An indoor robot stands on four rockers, and each swings about one level pin in a fixed fork; we need 800 pins a year. The fork is 53 mm wide over its two cheeks, which are 12.3 mm thick with reamed 12 mm bores in line. Between them the rocker turns on two PTFE-lined bushes of 12 mm bore, each 12 mm long, whose outer faces are 28 mm apart. The pin carries 300 N, and a drive wheel outboard of the rocker adds 20 N m that tries to tip the rocker sideways. A jolt at a door sill can triple both. The rocker swings about 3.5 degrees each way. It sits close to floors that are mopped, must not wander sideways, and must come out for service.

Wet floors and a sliding bush call for a smooth pin that doesn't rust, so I turn it from stainless 303 bar and grind it. The diameter is 11.97 mm, which slides into the 12 mm bores by hand with 0.03 mm of play.

In a jolt the worse cheek takes 900 / 2 + 60,000 / 40.7 = 1,920 N. At 12.4 mm to the bush's middle that is 24 N m, or 141 MPa, below the steel's 190.

A groove near each end takes a standard E-clip, so the pin comes out once a clip is off. The grooves are 10 mm across and 1.25 mm wide, and lie outside the cheeks, where the pin isn't bent. Their inner flanks are 53.4 mm apart, which leaves 0.4 mm of end play over the fork. Beyond each groove a collar 2 mm long backs the clip, for 59.9 mm in all. DIN 6799 asks for that much beyond a 10 mm groove; a collar of 1.75 mm would be 0.25 mm short. Chamfers of 0.4 mm lead the pin past the bush linings.

CAD program (build123d, mm):

```python
"""Pivot pin."""

from build123d import *

PIN_PLAY = 0.03
E_CLIPS = {5: (11, 0.7), 6: (12, 0.7), 10: (20, 1.2)}  # DIN 6799, by groove: diameter and thickness
PIVOT_D = 12
PIVOT_BLOCK = (44, 53, 49)
PIN_COLLAR, GROOVE_PLAY = 2, 0.05  # DIN 6799 asks for a collar of 2 beyond a 10 mm groove
PIVOT_PIN = (PIVOT_D - PIN_PLAY, PIVOT_BLOCK[1] + 0.4, 10)


def groove_sizes(groove):
    """The width of an E-clip's groove, and the length from its inner flank to the pin's end."""
    width = E_CLIPS[groove][1] + GROOVE_PLAY
    return width, width + PIN_COLLAR


def clip_pin(d, grip, groove):
    """A pin with a groove for an E-clip at each end."""
    width, end = groove_sizes(groove)
    with BuildPart(mode=Mode.PRIVATE) as pin:
        Cylinder(d / 2, grip + 2 * end)
        chamfer(pin.edges().filter_by(GeomType.CIRCLE), 0.4)
        for side in (-1, 1):
            with BuildSketch(Plane.XY.offset(side * grip / 2)):
                Circle(d)
                Circle(groove / 2, mode=Mode.SUBTRACT)
            extrude(amount=side * width, mode=Mode.SUBTRACT)
    return pin.part


result = clip_pin(*PIVOT_PIN)
```
